- Earths a wound transformer core to the steel clamp above it, at one point only.
- Origin: x at the core's middle, z at its top face.
- The core's last ribbon turns leave a pocket 1 mm high beneath them, from x 140 to 160, with its floor at z -2. From x 160 to 196 the pocket is open above. It runs right across the core.
- A board on the core has a 36 mm hole centred at x 178.
- The clamp's top face is at z 15. Its slot runs from x 95 to 235 and is 45 mm wide.
- A steel pad on the clamp, 30 mm square, has its top at z 27 and an M6 thread at x 275.
- The part goes in from above, after the clamp is on.
- Core and clamp may shift 2 mm against each other. Only a small charging current flows.
- Mineral oil, up to 100 °C. 300 a year.

The route sets the shape: down through a slot and a round hole, then sideways under the ribbon. I cut a strip from 1 mm copper and bend it twice into a Z. At 300 a year the laser and brake need no tooling.

The thickness is that of the pocket. The foot is 25 mm long, of which 20 mm goes under the ribbon, so the core's own turns hold it and nothing is drilled or welded there.

The strip is 20 mm wide. At that width the 36 mm hole is still 30 mm long, enough to lower the strap with its foot clear of the ribbon and then slide it 25 mm home.

The upper leg runs 12 mm above the clamp to the pad, where a 6.6 mm hole takes the screw. About 95 mm of it is free before the pad. That length of thin copper bends easily when core and clamp shift up or down. Sideways it stands on edge and is stiff, so the foot slides across the core in its pocket; the round hole leaves 1.9 mm each way for that, and the strap twists for the rest. Lengthwise the 28 mm riser bends or the foot slips outward, and a 2 mm slip still leaves 18 mm under the ribbon.

CAD program (FreeCAD, mm):

```python
"""Earth strap. The origin is at the riser's middle and the foot's underside: x 165, z -2 from the brief's datum."""

import FreeCAD as App
import Part
from FreeCAD import Vector

CLEAR = {6: 6.6, 8: 9, 10: 11, 12: 13, 24: 26}
SKID_Z = 660
CHANNEL_H = 55
WALL_T = 4
FLOOR_Z = SKID_Z + CHANNEL_H
CORE_BUILD = 70
WINDOW_H = 430
PAD_T = 3
FRAME_T, FRAME_Z = 4, FLOOR_Z + WALL_T
CORE_Z = FRAME_Z + FRAME_T + PAD_T
MID_Z = CORE_Z + 2 * CORE_BUILD + WINDOW_H / 2
LAP_STEPS = 7
LAP_RISE = CORE_BUILD / LAP_STEPS  # lapped joints thicken the top of each core loop by this much; one outer loop lies over two inner ones
CORE_TOP = 2 * (MID_Z + LAP_RISE) - CORE_Z
FRAME_H = 752
FRAME_TOP = FRAME_Z + FRAME_H
STRAP_W = 20
STRAP_T = 1
STRAP_X = 165
STRAP_FOOT = 25
STRAP_BOLT_X = 275
STRAP_Z = CORE_TOP - 2 * STRAP_T
BOND_PAD_T = 12


def folded(points, t, width, inner, outer):
    """A sheet that is folded along its section's corners; the inner radius is one thickness."""
    line = [Vector(x, -width / 2, z) for x, z in points]
    sheet = Part.Face(Part.makePolygon(line + line[:1])).extrude(Vector(0, width, 0))
    for corners, radius in ((inner, t), (outer, 2 * t)):
        middles = [Vector(points[k][0], 0, points[k][1]) for k in corners]
        bends = [e for e in sheet.Edges if any(e.CenterOfMass.distanceToPoint(m) < 1e-4 for m in middles)]
        sheet = sheet.makeFillet(radius, bends)
    return sheet


t, top = STRAP_T / 2, FRAME_TOP + BOND_PAD_T - STRAP_Z + STRAP_T / 2
end = STRAP_BOLT_X - STRAP_X + STRAP_W / 2
section = [
    (-STRAP_FOOT, 0), (t, 0), (t, top - t), (end, top - t),
    (end, top + t), (-t, top + t), (-t, STRAP_T), (-STRAP_FOOT, STRAP_T),
]
strap = folded(section, STRAP_T, STRAP_W, inner=(2, 6), outer=(1, 5))
hole = Part.makeCylinder(CLEAR[6] / 2, top + 2 * STRAP_T, Vector(STRAP_BOLT_X - STRAP_X, 0, 0))
strap = strap.cut(hole)

result = strap
Part.show(result)
```
